Our rolling cabinet is too easy to tip forward when a child hangs on an open door. Design a counterweight that adds at least 45 Nm about the front wheels' tipping line. Keep it low and below 12 kg, since a teacher pushes the cabinet. One per cabinet, 1,000 a year.

Datum: the tipping line, the cabinet's centre line, and the top of the floor panel.
- Room: a recess open to the rear, from 524 to 540 mm behind the tipping line and 732 mm wide between the sides. The floor panel carries the weight.
- Back panel in front of the recess: 15 mm thick, with two 6.6 mm holes 186.75 mm either side of centre, 60 mm above the floor panel. M6 x 30 bolts come through from inside, each with a 1.6 mm washer under its head.

Nothing may stand out of the recess, because the cabinet is parked against walls.

The recess is only 16 mm deep, so the weight has to be dense. A steel flat of 120 x 15 mm, 730 mm long, weighs 10.3 kg. Its middle is 531 mm behind the tipping line, so it adds 10.3 x 9.81 x 0.531 = 54 Nm. It stands on the floor panel, which keeps its centre only 60 mm up and leaves the bolts little to do but hold it against the back.

It clears the recess by 1 mm in depth and 1 mm at each end. That leaves no room for nuts behind it, so the two holes are tapped M6 right through. The bolts reach 13.4 mm into the 15 mm bar and don't come out at the rear.

The bar is sawn from stock, drilled and tapped in a jig, and powder coated with the threads masked.

The model, in FreeCAD:

```python
"""Ballast.

The origin is the middle of the bar: on the cabinet's centre line, 531.5 mm behind the tipping line
and 60 mm above the top of the floor panel. +Y points to the rear, +Z up.
"""

import FreeCAD as App
import Part
from FreeCAD import Vector

WIDTH = 762
PLY = 15
INNER_X = WIDTH / 2 - PLY
BAY_X = (INNER_X + PLY / 2) / 2
BALLAST_L, BALLAST_T, BALLAST_H, BALLAST_R = 2 * INNER_X - 2, 15, 120, 1
BACK_BOLT = (6, 30)
BACK_BOLT_XS = [-BAY_X, BAY_X]

ballast = Part.makeBox(
    BALLAST_L, BALLAST_T, BALLAST_H, Vector(-BALLAST_L / 2, -BALLAST_T / 2, -BALLAST_H / 2)
)
long_edges = [e for e in ballast.Edges if e.BoundBox.XLength > BALLAST_L / 2]
ballast = ballast.makeFillet(BALLAST_R, long_edges)

# tapped through
holes = [
    Part.makeCylinder(BACK_BOLT[0] / 2, BALLAST_T + 2, Vector(x, -BALLAST_T / 2 - 1, 0), Vector(0, 1, 0))
    for x in BACK_BOLT_XS
]
ballast = ballast.cut(holes)

result = ballast
Part.show(result)
```
